This coupling half joins two links of a prosthetic leg and lets a fitter tilt them at least 6° in any direction before locking them. Heights are from its mounting face. The receiver above has a spherical seat of 25 mm radius, centred 8 mm below that face, and a 29 mm bore that ends at 27 mm. Its four M8 set screws, at 15 N m, press at 20.5 mm on flats that lean out 14° upward and are 18 mm apart at 25 mm. The link below has a flat face, four 6.4 mm holes on a 20 mm square for M6 bolts that reach 6 mm past it and together clamp with 52 kN, and two 4 mm dowels, 3 mm proud, 15 mm to either side of the centre. Each step brings 1,470 N and 184 N m, in sweat and rain. The shop needs 3,000 a year.

The flats lean outward, so the set screws pull the dome into its seat, but the neck becomes the narrowest place: 13.7 mm across, 16 mm above the mounting face. I keep it solid, run each flat out in a 3 mm radius, and use tempered 42CrMo4, nickel plated against sweat. The blank is turned; a ball mill then cuts flats and radius together.

The top's corners lie on a 22 mm circle, which lets it tilt 7° toward a flat and about 6.2° toward a corner in the 29 mm bore.

The base is 40 mm across, with a 19 mm hollow 6 mm deep that saves weight. On that ring, 184 N m needs about 184,000 / 6.1 = 30 kN to keep the joint shut, and the bolts give 52 kN. Their threads are 7.5 mm deep for 6 mm of engagement, and the tap drill stops at 9 mm, under the dome. Two 4.05 mm sockets, 3.5 mm deep, take the dowels.

CAD program (CadQuery, mm):

```python
"""Pyramid. Its neck is solid, and each flat runs out in a radius. z = 0 lies 5 mm above the mounting face."""

import math
import cadquery as cq

DOME_R, DOME_CENTRE, DOME_D = 25, -13, 40
PYRAMID_NECK, PYRAMID_TOP, PYRAMID_W, PYRAMID_D, PYRAMID_ANGLE, PYRAMID_ROOT = 8, 20, 18, 22, 14, 3
BASE_T, BASE_HOLLOW_D, BASE_HOLLOW_TOP = 5, 19, 1
DOWEL_SOCKET = (4.05, 3.5)
DOWELS = [(0, -15), (0, 15)]
PYRAMID_BOLTS = [(x, y) for x in (-10, 10) for y in (-10, 10)]
BOLT_ENGAGED = 6
BASE_THREAD = [(5, BOLT_ENGAGED + 3), (6, BOLT_ENGAGED + 1.5)]  # tap drill and thread, each with its depth
NECK_R = PYRAMID_W / 2 - (PYRAMID_TOP - PYRAMID_NECK) * math.tan(math.radians(PYRAMID_ANGLE))
RIM_CHAMFER = 0.3
NECK_FILLET = PYRAMID_ROOT - 0.5
HOLLOW_FILLET = 2


def dome_radius(z):
    """Radius of the dome at height z."""
    return math.sqrt(DOME_R**2 - (z - DOME_CENTRE) ** 2)


def pyramid_blank():
    base_r, neck_r, hollow_r = DOME_D / 2, PYRAMID_D / 2, BASE_HOLLOW_D / 2
    shoulder = DOME_CENTRE + math.sqrt(DOME_R**2 - base_r**2)
    middle = (shoulder + PYRAMID_NECK) / 2
    return (
        cq.Workplane("XZ")
        .moveTo(0, BASE_HOLLOW_TOP)
        .lineTo(hollow_r - HOLLOW_FILLET, BASE_HOLLOW_TOP)
        .tangentArcPoint((hollow_r, BASE_HOLLOW_TOP - HOLLOW_FILLET), relative=False)
        .lineTo(hollow_r, -BASE_T)
        .lineTo(base_r - RIM_CHAMFER, -BASE_T)
        .lineTo(base_r, -BASE_T + RIM_CHAMFER)
        .lineTo(base_r, shoulder)
        .threePointArc((dome_radius(middle), middle), (dome_radius(PYRAMID_NECK), PYRAMID_NECK))
        .lineTo(neck_r + NECK_FILLET, PYRAMID_NECK)
        .tangentArcPoint((neck_r, PYRAMID_NECK + NECK_FILLET), relative=False)
        .lineTo(neck_r, PYRAMID_TOP - RIM_CHAMFER)
        .lineTo(neck_r - RIM_CHAMFER, PYRAMID_TOP)
        .lineTo(0, PYRAMID_TOP)
        .close()
        .revolve(360, (0, 0, 0), (0, 1, 0))
    )


pyramid = pyramid_blank()

flank = (
    cq.Sketch()
    .polygon([
        (NECK_R, PYRAMID_NECK),
        (DOME_D, PYRAMID_NECK),
        (DOME_D, PYRAMID_TOP),
        (PYRAMID_W / 2, PYRAMID_TOP),
        (NECK_R, PYRAMID_NECK),
    ])
    .vertices("<X")
    .fillet(PYRAMID_ROOT)
)
flank_cutter = cq.Workplane("XZ").placeSketch(flank).extrude(DOME_D, both=True)
for angle in (0, 90, 180, 270):
    pyramid = pyramid.cut(flank_cutter.rotate((0, 0, 0), (0, 0, 1), angle))

base = cq.Workplane("XY", origin=(0, 0, -BASE_T))
for d, depth in BASE_THREAD:
    pyramid = pyramid.cut(base.pushPoints(PYRAMID_BOLTS).circle(d / 2).extrude(depth))
pyramid = pyramid.cut(base.pushPoints(DOWELS).circle(DOWEL_SOCKET[0] / 2).extrude(DOWEL_SOCKET[1]))

result = pyramid
```
